The rear half of a delivery robot's base needs a cover that hides the electrics, lets a 60 mm fan breathe and carries three ultrasonic sensors, 2,400 times a year. Measured from the floor under the drive axle, it meets the front half at the axle, a rim 193 mm up that reaches about 253 mm back and 250 mm to each side, and round wheel covers of 166 mm centred 103 mm up; M4 threads wait in a deck's underside 184 mm up, at 70 mm to each side and 224 mm back and at 170 and 186 mm, and in a plate's underside 44 mm up, at 24 and 214 mm. Each sensor has two 16 mm barrels 27 mm apart, 130 mm up, one sensor in the middle and one 166 mm to each side, looking level and, seen from above, square out of the surface; technicians must be able to take the cover off from below.

Because it surrounds live electrics, the cover is moulded in flame-retardant ABS, with a 3 mm wall and drawn rearward.

- **Lugs:** six, each with a slot open toward the robot's middle. The mould forms such slots along its draw, where closed vertical holes would need slides. Gussets stiffen the four upper lugs.
- **Ribs:** two level ribs, 6 mm deep, stiffen the wall. Their 1.7 mm roots stay under 0.6 of the wall, against sink marks.
- **Air:** 131 holes of 3.5 to 8 mm in six staggered rows, moulded along the draw.
- **Sensor holes:** drilled afterwards, since the outer pairs look out at an angle to the draw. The 0.35 mm recesses round those pairs are moulded, so they run straight along the draw, with 2° of draft. If they leaned out 25° with the sensors, their inner ends would catch the mould by about 0.14 mm.
- **Wheels:** openings of 168 mm leave 1 mm round the wheel covers, and the wall swells out to meet their rims.

CAD program (build123d, mm):

```python
"""Rear skirt."""

from functools import cache
from math import cos, hypot, radians, sin, tan
from build123d import *

SIDES = (-1, 1)  # left, right
CLEAR = {3: 3.4, 4: 4.5, 5: 5.5, 6: 6.6, 8: 9, 10: 11}  # ISO 273 medium
WALL = 3  # mouldings
SEAM = 0.5
BASE_ROWS = (
    (30, 233, 237, 236, 0, 0.65, 0.83, 0),
    (75, 241, 246, 242, 0, 0.65, 0.83, 0),
    (120, 246, 251, 248, 0, 0.655, 0.83, 0),
    (165, 249, 253, 251, 0, 0.66, 0.83, 0),
    (210, 251, 255, 255, 0, 0.665, 0.83, 0),
)
LUG_W = 16
LUG_T = 2.5
LUG_DRAFT = 0.55
RIB_T = 1.3
SKIRT_Z = 40
RIM_Z = 193
HUBCAP_Z = 103
HUBCAP_D = 166
SWELL_X, SWELL_FALL = 248, {-1: 0.55, 1: 0.9}  # the rear and the front skirt swell out to the wheel covers
SONAR_Z, SONAR_D, SONAR_PITCH = 130, 16, 27
REAR_SONAR_X, FRONT_SONAR_X = 166, 131
PANEL_ANGLE = 30
VENT_Z, VENT_PITCH = 100, (13.5, 8.4)
REAR_LUGS = ((70, -224), (170, -186))
LOW_LUGS = (48, 428)
SKIRT_RIBS, SKIRT_RIB_DEPTH, RIB_ROOT = {-1: (114, 152), 1: (100, 157)}, 6, 1.7  # heights in the rear and the front skirt; the root is under 0.6 of the wall
BOTTOM_Z, DECK_Z = 44, 184  # undersides


def level(z, half, front, back, widest, full_front, full_back, fall):
    """One section: four fair quarters. A fullness of 0.55 is an ellipse, 1 nearly a square."""
    edges = []
    for side, end, full, way in ((1, front, full_front, 1), (-1, front, full_front, -1), (-1, -back, full_back, 1), (1, -back, full_back, -1)):
        poles = ((half, widest), (half, widest + full * (end - widest)), (full * half, end), (0, end))
        edges.append(Edge.make_bezier(*[(side * x, y, z - fall * y) for x, y in poles[::way]]))
    return Wire(edges)


@cache
def skin(rows, inset=0.0):
    """The solid through the rows, or the one that lies inset inside it."""
    sizes = []
    for k, (z, half, front, back, widest, full_front, full_back, fall) in enumerate(rows):
        a, b = rows[max(k - 1, 0)], rows[min(k + 1, len(rows) - 1)]
        leans = [(a[i] - b[i]) / (b[0] - a[0] + way * (b[7] * b[i] - a[7] * a[i])) for i, way in ((1, 0), (2, -1), (3, 1))]
        if k == len(rows) - 1 and fall:
            drop, steps = inset, [inset / 8] * 3
        else:
            drop = inset * leans[0] / hypot(1, leans[0]) if 0 < k < len(rows) - 1 else (inset if k == 0 else -inset) / 2
            steps = [inset * hypot(1, lean) - drop * lean for lean in leans]
        eased = [full + (full - 0.55) * steps[0] / half for full in (full_front, full_back)]
        sizes.append((z - drop, half - steps[0], front - steps[1], back - steps[2], widest, *eased, fall))
    between = lambda t: [a + t * (b - a) + t * (t - 1) * (a - 2 * b + c) / 2 for a, b, c in zip(*sizes[:3])]
    return Solid.make_loft([level(*row) for row in (sizes[0], between(0.3), between(0.65), sizes[1], between(1.5), *sizes[2:])] if len(rows) > 5 else [level(*row) for row in sizes])


def base(inset=0.0):
    return skin(BASE_ROWS, inset)


def hit(form, start, way):
    """Where a line from inside leaves the form, and the normal there."""
    return max(form.find_intersection_points(Axis(start, way)), key=lambda found: found[0].dot(Vector(way)))


def strand(sections):
    """A solid that runs through a row of flat polygons."""
    return Solid.make_loft([Wire.make_polygon(section) for section in sections], True)


def prism(sketch, start, end):
    """A flat outline drawn out along its normal."""
    face = sketch.faces()[0]
    way = face.normal_at()
    way = way if max(way, key=abs) > 0 else -way
    return Solid.extrude(face.translate(way * start), way * (end - start))


def lug(at, way, form, width=LUG_W, thickness=LUG_T, gussets=None, slot=True):
    """A drafted lug for an M4 screw at `at` (its underside), running along `way` into the wall. Its two gussets: how far apart, where they start, how steeply they rise."""
    seat, slope = Plane(at, way, (0, 0, 1)), tan(radians(LUG_DRAFT))
    across = lambda x, y=0, z=0: Plane(seat.from_local_coords((x, y, z + thickness / 2)), seat.y_dir, seat.x_dir)
    with BuildPart() as tongue:
        for x in (-5 if slot else -7, 80):
            with BuildSketch(across(x)):
                Rectangle(width + 4 * slope * x, thickness + 2 * slope * (x - 4))
        loft(ruled=True)
        for s in SIDES if gussets else ():
            apart, start, rise = gussets
            for run in (0, 80 - start):
                with BuildSketch(across(start + run, s * apart / 2, rise * run / 2)):
                    Rectangle(RIB_T + 2 * slope * run, 1 + abs(rise) * run)
            loft(ruled=True)
        if slot:
            with BuildSketch(seat.offset(-1)):
                Polygon((-6, -2.5), (0, -CLEAR[4] / 2), (0, CLEAR[4] / 2), (-6, 2.5), align=None)
                Circle(CLEAR[4] / 2)
            extrude(amount=thickness + 2, mode=Mode.SUBTRACT)
        add(form, mode=Mode.INTERSECT)
    return tongue.part


def peg(at, way, d, length, draft=1.0):
    """A round form that widens along `way`."""
    plane = Plane(at, z_dir=way)
    return Solid.make_cone(d / 2, d / 2 + length * tan(radians(draft)), length, plane) if draft else Solid.make_cylinder(d / 2, length, plane)


def block(x, y, z):
    return Solid.make_box(x[1] - x[0], y[1] - y[0], z[1] - z[0], Plane((x[0], y[0], z[0])))


def panel_plane(side=1):
    """Square to the way that a front sensor looks."""
    return Plane((0, 0, 0), (side * cos(radians(PANEL_ANGLE)), -sin(radians(PANEL_ANGLE)), 0), (side * sin(radians(PANEL_ANGLE)), cos(radians(PANEL_ANGLE)), 0))


@cache
def sonar_places():
    """The five ultrasonic pairs, each on the skirt's outer face and looking level: three behind, then two in front."""
    places = []
    for x, way in ((-REAR_SONAR_X, -1), (0.001, -1), (REAR_SONAR_X, -1), (-FRONT_SONAR_X, 1), (FRONT_SONAR_X, 1)):
        point, normal = hit(base(), (x, 0, SONAR_Z), (0, way, 0))
        out = panel_plane(1 if x > 0 else -1).z_dir if way > 0 else Vector(normal.X, normal.Y, 0).normalized()
        places.append(Plane(point, Vector(0, 0, 1).cross(out), out))
    return places


def sonar_holes(place, d=SONAR_D, draft=0):
    return [peg(place.from_local_coords((s * SONAR_PITCH / 2, 0, -8)), place.z_dir, d, 16, draft) for s in SIDES]


def sonar_bezel(place, floor):
    """The shallow oblong recess round a pair, straight along the draw so that it leaves the mould."""
    with BuildPart() as recess:
        with BuildSketch(Plane(place.origin, (1, 0, 0), (0, -1, 0)).offset(-20)):  # the wall falls away 13 mm toward the far end of an outer pair
            SlotCenterToCenter(SONAR_PITCH * -place.z_dir.Y, SONAR_D + 4)  # the pitch as seen along the draw
        extrude(amount=40, taper=-2)
        add(floor, mode=Mode.SUBTRACT)
    return recess.part


def swells(way, inset=0.0):
    """The cones that lead a skirt out to the rims of both wheel covers."""
    fall, small, large = SWELL_FALL[way], HUBCAP_D / 2 - 3, HUBCAP_D / 2 + 52
    foot = SWELL_X - (large - HUBCAP_D / 2 - 1) * fall - inset * hypot(1, fall)
    return [Solid.make_cone(large, small, (large - small) * fall, Plane((s * foot, 0, HUBCAP_Z), (0, -way, 0), (s, 0, 0))) for s in SIDES]


def skirt_rib(z, way):
    """A level rib inside a skirt, which tapers from the wall to its tip."""
    corners = []
    for angle in range(-78, 79, 4):
        point, normal = hit(base(WALL), (0, way * 125, z), (*bearing(way, angle), 0))
        out = Vector(normal.X, normal.Y).normalized()
        at = lambda depth, s: point - out * depth + (0, 0, s * (RIB_ROOT - (RIB_ROOT - RIB_T) * depth / SKIRT_RIB_DEPTH) / 2)
        corners.append((at(-1, -1), at(-1, 1), at(SKIRT_RIB_DEPTH, 1), at(SKIRT_RIB_DEPTH, -1)))
    return strand(corners)


def skirt_half(way, outer, inner, lugs):
    with BuildPart() as half:
        add(outer + swells(way))
        add(block((-300, 300), sorted((way * SEAM / 2, way * 300)), (SKIRT_Z, RIM_Z)), mode=Mode.INTERSECT)
        add(inner + swells(way, WALL), mode=Mode.SUBTRACT)
        with Locations((0, 0, HUBCAP_Z)):
            Cylinder(HUBCAP_D / 2 + 1, 600, rotation=(0, 90, 0), mode=Mode.SUBTRACT)
        add([lug((s * x, y, DECK_Z - LUG_T), (0, way, 0), base(WALL / 2), gussets=(LUG_W - 3, -4, -0.6)) for s in SIDES for x, y in lugs])
        add([lug((x, y, BOTTOM_Z - LUG_T), (0, way, 0), base(WALL / 2)) for x, y in grid(LOW_LUGS) if y * way > 0])
        add([skirt_rib(z, way) for z in SKIRT_RIBS[way]])
    return half.part


def vent_holes():
    """Six staggered rows; the holes shrink toward the ends and the bottom."""
    holes = []
    for row, (count, largest) in enumerate(((19, 7.5), (22, 8), (23, 8), (24, 7.5), (23, 4.5), (20, 4))):
        for k in range(count):
            x = (k - (count - 1) / 2) * VENT_PITCH[0]
            holes.append(peg((x, -195, VENT_Z - row * VENT_PITCH[1]), (0, -1, 0), max(3.5, round(2 * (largest - abs(x) / 30)) / 2), 60, 0))
    return holes


@cache
def rear_skirt_moulding():
    with BuildSketch(Plane.XZ) as vent_field:
        with BuildLine():
            arch = Spline((-196, 30), (-186, 84), (-140, 108), (0, 114), (140, 108), (186, 84), (196, 30))
            Line(arch @ 0, arch @ 1)
        make_face()
    with BuildPart() as skirt:
        add(skirt_half(-1, base(), base(WALL), REAR_LUGS))
        add(prism(vent_field.sketch, -280, -120) - base(0.6), mode=Mode.SUBTRACT)
        add([sonar_bezel(place, base(0.35)) for place in sonar_places()[:3]], mode=Mode.SUBTRACT)
        add(vent_holes(), mode=Mode.SUBTRACT)
    return skirt.part


def grid(pitch, centre=(0, 0)):
    return [(centre[0] + s * pitch[0] / 2, centre[1] + k * pitch[1] / 2) for s in SIDES for k in SIDES]


def bearing(r, angle):
    """A level offset, r long; its angle runs from +y toward +x."""
    return r * sin(radians(angle)), r * cos(radians(angle))


with BuildPart() as skirt:
    add(rear_skirt_moulding())
    add([hole for place in sonar_places()[:3] for hole in sonar_holes(place)], mode=Mode.SUBTRACT)

result = skirt.part
```
